Two of these pivots, one on each side, carry the upper arm of a welding robot on its lower arm. Please design one that fits both sides.

From the lower arm's middle plane outward it meets:
- an M16 thread, then a 25 mm bore from 31 to 43;
- a lip seal for 25 mm at 46.5 to 50.5;
- a taper bearing, 25 x 47 x 15, from 53 to 68, with a 0.5 mm setting shim behind it;
- a lip seal for 32 mm at 70 to 77;
- the eye of a balancing spring, 16 wide, whose inner face is at 92, held by an M12 screw.

The elbow swings about 70° each way. A brake stop loads each bearing with about 7 kN, and the spring pulls 525 N. The bearing is greased, with welding dust outside. We need 2,000 a year.

Everything sits in a row on one axis, so this is a turned part with its steps in the order of assembly. The M16 thread pulls the 25 mm pilot down onto the floor of the arm's bore. The pilot, and not the thread, then takes the side load. With the bearing's middle 17.5 mm outside the arm, 7 kN bends the 25 mm section with 7,000 x 17.5 / 1,534 = 80 N/mm². The spring adds about 20. Tempered 42CrMo4 carries that with a good margin for shocks.

The pilot is 0.01 under 25 and the bearing seat 0.015 over. The bearing's cone therefore slides along the pilot and is pressed only over its own seat. A 32 mm collar backs the shim and is also the outer seal's track. Two flats, 27 across, start at 78, just beyond that seal. The outer end has an M12 thread 22 deep for the spring's eye. Journal and seal tracks are ground.

The part in CadQuery (millimetres):

```python
"""Elbow stub."""

import cadquery as cq

LEAD = 0.5
TIGHT = 0.015
SET_SHIM = 0.5
SPRING_Y = 100
ARM_HALF = 42
STUB_PILOT = 12
ELBOW_TAPER = (25, 47, 15)
ELBOW_SEAT = 53
EYE_WIDTH = 16
EYE_IN = SPRING_Y - EYE_WIDTH / 2

START = 8
GROOVE_END = ARM_HALF + 1 - STUB_PILOT
SEAT_END = ELBOW_SEAT + ELBOW_TAPER[2] + SET_SHIM
COLLAR_END = EYE_IN - 4
BORE_FLOOR = EYE_IN - 22
SLIDE_R = (25 - 0.01) / 2
TIGHT_R = (25 + TIGHT) / 2

# (radius, height) up the outside and back down the bore, with every outer corner chamfered
profile = [
    (0, START),
    (8 - LEAD, START),
    (8, START + LEAD),
    (8, 27 - LEAD),
    (8 - LEAD, 27),
    (6.5, 27),
    (6.5, GROOVE_END),
    (SLIDE_R - LEAD, GROOVE_END),
    (SLIDE_R, GROOVE_END + LEAD),
    (SLIDE_R, ELBOW_SEAT),
    (TIGHT_R, ELBOW_SEAT),
    (TIGHT_R, SEAT_END),
    (16 - LEAD, SEAT_END),
    (16, SEAT_END + LEAD),
    (16, COLLAR_END - LEAD),
    (16 - LEAD, COLLAR_END),
    (9, COLLAR_END),
    (9, EYE_IN - LEAD),
    (9 - LEAD, EYE_IN),
    (6 + LEAD, EYE_IN),
    (6, EYE_IN - LEAD),
    (6, BORE_FLOOR),
    (0, BORE_FLOOR),
]

stub = cq.Workplane("XZ").polyline(profile).close().revolve(360, (0, 0), (0, 1))

# spanner flats
for side in (1, -1):
    stub = stub.cut(cq.Workplane("XY").box(3, 40, 12).translate((side * (13.5 + 3 / 2), 0, EYE_IN - 8)))

result = stub
```
